Between a servo's output shaft and the potentiometer that measures its angle we need a small link. Any play in it becomes steering error, and the two axes may be slightly out of line.

Heights are from the servo's base. The output shaft is above: it ends at 12.4 mm, is Ø6 there, and has a slot right across, 1.6 mm wide and 1.2 mm deep. The potentiometer is below: its Ø3 shaft ends at 10.5 mm, and a blade of 1.0 × 2.8 mm rises from it to 11.6 mm. Blade and slot stand at right angles.

A bearing with a 6 mm bore surrounds the place from 12.0 mm up. The part turns 95° each way and carries only the potentiometer's friction. It is pushed together by hand and must come apart again. 1,500 a year, in a greased, warm housing.

Slot and blade already stand crosswise, so a disc with a tongue above and a slot below lets each side slide in its own direction and takes up the axes' offset. Acetal slides well and gives a little under the ribs, and injection moulding forms all of it at once.

The disc is Ø5.6, to enter the 6 mm bearing bore, and 1.7 mm high, so it fills the space from 10.7 mm to the shaft's end. The tongue is 1.4 mm wide and 1.0 mm high, loose in the output's slot. The lower slot is 1.2 mm wide, loose on the blade, and 4.4 mm long, so the 2.8 mm blade can shift along it.

Small round ribs take out that looseness. Four on the tongue measure 1.7 mm across in the 1.6 mm slot. Four in the lower slot leave 0.9 mm for the 1.0 mm blade. Each pair is crushed by 0.1 mm in all. Their ends taper over 0.3 mm, so they start by hand.

The part in CadQuery (millimetres):

```python
"""Coupler. A tongue for the output shaft and a slot across it for the potentiometer; pointed crush ribs take the backlash out of both.

Z = 0 is the disc's underside, 10.7 mm above the servo's base; the tongue points up.
"""

import cadquery as cq

LEAD_IN = 0.3
DRIVE_SLOT_W = 1.6
DRIVE_SLOT_H = 1.2
POT_BLADE = 1.0
COUPLER_D = 5.6
COUPLER_H = 1.7
TONGUE_L = 4.4
COUPLER_SLOT_H = 1.1
COUPLER_PLAY, RIB_R, RIB_CRUSH, RIB_PITCH = 0.2, 0.25, 0.1, 2.0
UP = (True, True, False)


def level(z):
    return cq.Workplane("XY", origin=(0, 0, z))


def pointed_rib(height):
    return (
        cq.Workplane("XZ")
        .polyline([(0, 0), (RIB_R, 0), (RIB_R, height - LEAD_IN), (RIB_R / 4, height), (0, height)])
        .close()
        .revolve(360, (0, 0), (0, 1))
        .val()
    )


tongue_h = DRIVE_SLOT_H - COUPLER_PLAY
tongue = (
    level(COUPLER_H)
    .box(TONGUE_L, DRIVE_SLOT_W - COUPLER_PLAY, tongue_h, centered=UP)
    .edges("|Z")
    .fillet(0.3)
)
coupler = (
    level(0)
    .circle(COUPLER_D / 2)
    .extrude(COUPLER_H)
    .union(tongue)
    .cut(level(0).box(POT_BLADE + COUPLER_PLAY, TONGUE_L, COUPLER_SLOT_H, centered=UP))
)
for root, way, height, grid in ((COUPLER_H, 1, tongue_h, (RIB_PITCH, DRIVE_SLOT_W + RIB_CRUSH - 2 * RIB_R)),
                                (COUPLER_SLOT_H, -1, COUPLER_SLOT_H, (POT_BLADE - RIB_CRUSH + 2 * RIB_R, RIB_PITCH))):
    rib = pointed_rib(height)
    ribs = (
        cq.Workplane(cq.Plane((0, 0, root), (1, 0, 0), (0, 0, way)))
        .rarray(*grid, 2, 2)
        .eachpoint(lambda loc: rib.moved(loc), True)
    )
    coupler = coupler.union(ribs)

result = coupler
```
